Male end of a 4 mm solar connector, round a live pin. Distances run forward from its shoulder on a sleeve; the mating face is at 37 mm.
- Sleeve: M15 x 1 thread from -2 to -8.3; before it a 15.7 mm seat for a 13 x 1.5 O-ring.
- Copper tube, 9.5 mm inside and 10.26 outside, ending at 3.25.
- Pin: 4.0 mm, placed by other parts, ±0.3 mm. Its ears (radius 3.05) face forward at -1.5; its lances end at 4.1 and spring to radius 2.3. The housing goes on last, turning, and stops the pin beyond that play.
- Mate: nose 8.0 x 22.5 mm, first 4.5 mm 9.2 across, with a 1.5 mm ring on 7.3 mm; two arms 5.6 wide, 10 long, 6.6 to 7.7 off axis. Their barbs reach 8.4, 7 mm from its face, undercut 12°.
- Hold 50 N; fingers release it.
- Outdoors, 105 °C, 1000 V, V-0.
- 200,000 a year.

UV-stabilised PC V0, injection moulded, gives insulation and tough catches in one piece. A front slide carries the bore's core and two blades for the latch slots; a rear slide carries the core for the copper tube's room, the boss and the throat; the mould halves form the notches, pockets and thread.

The bore is 8.1 mm at its floor and 23 mm deep, 0.5 mm deeper than the nose, so the faces meet first. The 9.7 mm mouth squeezes the mate's ring by about 20%.

Each slot is 2.2 x 6.4 mm. Its outer wall pushes a barb in by up to 0.56 mm, until it springs out behind a catch 6.6 mm from the face. That leaves 0.4 mm of play. The catch is undercut 12° like the barb, and the notch behind it flares for a fingertip.

The pin's throat, 4.1 mm across and 5 mm long, sits in a 7.8 mm boss inside the copper tube. It leaves 0.3 mm to ears and lances alike. Its ledge runs all round, so the housing can turn as it is screwed on.

The model, in CadQuery:

```python
"""Receptacle housing."""

import cadquery as cq
from math import radians, tan

BODY_D, WING_H, HUB_D, TUBE_D = 18.8, 10.2, 13.8, 12
GAP, FLANGE_Y, HUB_Y, HUB_END, TUBE_Y = 0.7, 2.4, 6.7, 10.7, 12.4
POCKET_X, POCKET_Y, POCKET_BEVEL = (5.1, 7.2), (4.8, 11), 1.1
SIGN_L, SIGN_W, SIGN_H = 3, 0.6, 0.25  # polarity signs
DRAFT, EDGE, BLEND, LEAD_IN = 1, 0.3, 1, 0.5
SHOULDER_D = 17.4
SPIGOT_L = 8
THREAD_D = 15
GROOVE_W = 2
SQUEEZE = 0.3
SEAL_D = 13  # O-ring 13 x 1.5 in the sleeve's seat
ENTRY_D, SEAT_D, PLAY = 10.6, 7.8, 0.1  # rear bore, and the contact's play in its throat
PIN_THROAT = (-1.2, 3.8)
ARM_X = (6.6, 7.7)
BARB_X = 8.4
HOOK = 0.15  # barb and catch are undercut alike, so that a pull draws them together
RECEPTACLE_L, MOUTH_D, MOUTH_L, BORE_D, BORE_L = 37, 9.7, 5, 8.1, 23
LANCE_ROOM_D = 6.6
SLOT_X, SLOT_H = (5.7, 7.9), 6.4
NOTCH_X, NOTCH_Y, NOTCH_FLARE, FACE_BEVEL = 5.4, (25, 30.4), 1.6, 0.4
LONG_POCKET_X, LONG_POCKET_Y = (4.8, 7.2), (12.8, 23.1)
SLEEVE_L = 37.5
CHAMBER_D = 10.4
SPREADER_BORE = 9.5
SPREADER_L = 44
PIN_D = 4
R, END = BODY_D / 2, SLEEVE_L / 2
LEAN = tan(radians(DRAFT))


def across(y):
    """The sketch plane across the axis at y; it extrudes toward -Y."""
    return cq.Workplane("XZ", origin=(0, y, 0))


def turned(*profile):
    """The solid about Y under a profile of (radius, y) or (radius, y, corner radius), from rear to front."""
    start = (0, profile[0][1])
    half = cq.Sketch().polygon([start, *[point[:2] for point in profile], (0, profile[-1][1]), start])
    for r, y, *corner in profile:
        if corner:
            half = half.vertices(cq.selectors.NearestToPointSelector((r, y, 0))).fillet(corner[0]).reset()
    return cq.Workplane("XY").placeSketch(half).revolve(360, (0, 0, 0), (0, 1, 0))


def pockets(*outline):
    """A drafted pocket through each wing, cored from above and below."""
    mouth = cq.Sketch().polygon([*outline, outline[0]]).vertices().fillet(EDGE).reset()
    return (
        cq.Workplane("XY", origin=(0, 0, WING_H / 2 + EDGE))
        .placeSketch(mouth).extrude(-WING_H / 2 - EDGE, taper=DRAFT)
        .placeSketch(mouth).extrude(R)
        .mirror("YZ", union=True)
        .mirror("XY", union=True)
    )


def rear_bore(contact_d, throat):
    # A shoulder stops the copper tube. The pin's seat is on a boss before it; the first choice below is for a seat beyond it
    bore, (seat, ledge), stop = (contact_d + PLAY) / 2, throat, SPREADER_L / 2 - END + LEAD_IN
    return turned((ENTRY_D / 2 + EDGE, -SPIGOT_L), (ENTRY_D / 2, LEAD_IN - SPIGOT_L), (CHAMBER_D / 2, stop), (SPREADER_BORE / 2, stop),
                  (SEAT_D / 2 + 0.1, POCKET_Y[0] + EDGE if seat > stop else stop + EDGE), (SEAT_D / 2, seat), (bore + 2 * PLAY, seat),
                  (bore + (ledge - seat) * LEAN / 4, seat + EDGE), (bore, ledge))


def housing(length, contact_d, throat):
    """Wings, hub, flange, threaded spigot, the contact's throat and a polarity sign."""
    groove, thread = (SEAL_D + SQUEEZE) / 2, THREAD_D / 2
    (x0, x1), (y0, y1) = POCKET_X, POCKET_Y
    wings = (
        cq.Sketch()
        .circle(R)
        .rect(2 * BODY_D, WING_H, mode="i")
        .vertices(">Y or <Y").fillet(EDGE)
        .reset()
    )
    core = turned((thread - LEAD_IN, -SPIGOT_L), (thread, LEAD_IN - SPIGOT_L), (thread, -GROOVE_W - 0.1), (groove, -GROOVE_W, EDGE),
                  (groove, 0, EDGE), (SHOULDER_D / 2, 0), (SHOULDER_D / 2, GAP - 0.1), (R, GAP, EDGE), (R, FLANGE_Y),
                  (HUB_D / 2, HUB_Y, BLEND), (HUB_D / 2, HUB_END, BLEND), (TUBE_D / 2, TUBE_Y), (TUBE_D / 2, length))
    sign = (
        cq.Workplane("XY", origin=(0, (HUB_Y + HUB_END) / 2, HUB_D / 2 + SIGN_H))
        .rect(SIGN_L, SIGN_W)
        .extrude(-3 * SIGN_H)
    )
    return (
        across(length)
        .placeSketch(wings).extrude(length - FLANGE_Y, clean=False)
        .faces(">Y").edges().fillet(0.8 * EDGE)
        .union(core, clean=False)
        .cut(pockets((x0, HUB_Y), (x0 + POCKET_BEVEL, y0), (x1, y0), (x1, y1), (x0, y1)), clean=False)
        .cut(rear_bore(contact_d, throat), clean=False)
        .union(sign, clean=False)
    )


def receptacle_bore():
    """Room for the lances, the bore for the mate's nose and the mouth that its O-ring seals in."""
    face, floor, room, ledge = RECEPTACLE_L, RECEPTACLE_L - BORE_L, LANCE_ROOM_D / 2, PIN_THROAT[1]
    return turned((room - LEAD_IN, ledge, EDGE), (room - 0.1, POCKET_Y[0] + 1), (room, floor), (BORE_D / 2, floor),
                  ((BORE_D + (BORE_L - MOUTH_L) * LEAN) / 2, face - MOUTH_L), ((MOUTH_D - MOUTH_L * LEAN) / 2, face - MOUTH_L),
                  (MOUTH_D / 2, face - 1.5 * LEAD_IN), (MOUTH_D / 2 + LEAD_IN, face))


def latch_slots():
    return (
        across(RECEPTACLE_L)
        .rarray(sum(SLOT_X), 1, 2, 1)
        .rect(SLOT_X[1] - SLOT_X[0], SLOT_H)
        .extrude(RECEPTACLE_L - NOTCH_Y[1], taper=DRAFT / 2)
    )


def side_cuts(*outline):
    """A cut through each side, widening with the draft from the middle plane up and down."""
    middle = cq.Wire.makePolygon([cq.Vector(x, y, 0) for x, y in outline], close=True)
    outer = middle.offset2D(R * tan(radians(DRAFT / 2)), "intersection")[0].moved(cq.Location(cq.Vector(0, 0, R)))
    return (
        cq.Workplane(obj=cq.Solid.makeLoft([middle, outer], True))
        .mirror("XY", union=True)
        .mirror("YZ", union=True)
    )


(x0, x1), (y0, y1), (rear, catch), face = LONG_POCKET_X, LONG_POCKET_Y, NOTCH_Y, RECEPTACLE_L
receptacle = (
    housing(RECEPTACLE_L, PIN_D, PIN_THROAT)
    .cut(pockets((x0, y0), (x1, y0), (x1, y1), (x0, y1)), clean=False)
    .union(turned((NOTCH_X, y0 - EDGE), (NOTCH_X, y1 + EDGE)), clean=False)  # the bore keeps its wall between the long pockets
    .cut(receptacle_bore(), clean=False)
    .cut(latch_slots(), clean=False)
    # Notches, flared for the fingers, in which the mate's barbs catch, and the bevels at the sides of the face
    .cut(side_cuts((NOTCH_X, rear), (SLOT_X[1], rear), (R + LEAD_IN, rear - NOTCH_FLARE), (R + LEAD_IN, catch + NOTCH_FLARE),
                   (BARB_X, catch + HOOK), (ARM_X[1], catch), (NOTCH_X, catch)), clean=False)
    .cut(side_cuts((SLOT_X[1], face + 0.1), (R + LEAD_IN, face - FACE_BEVEL), (R + LEAD_IN, face + 0.1)), clean=False)
)

result = receptacle
```
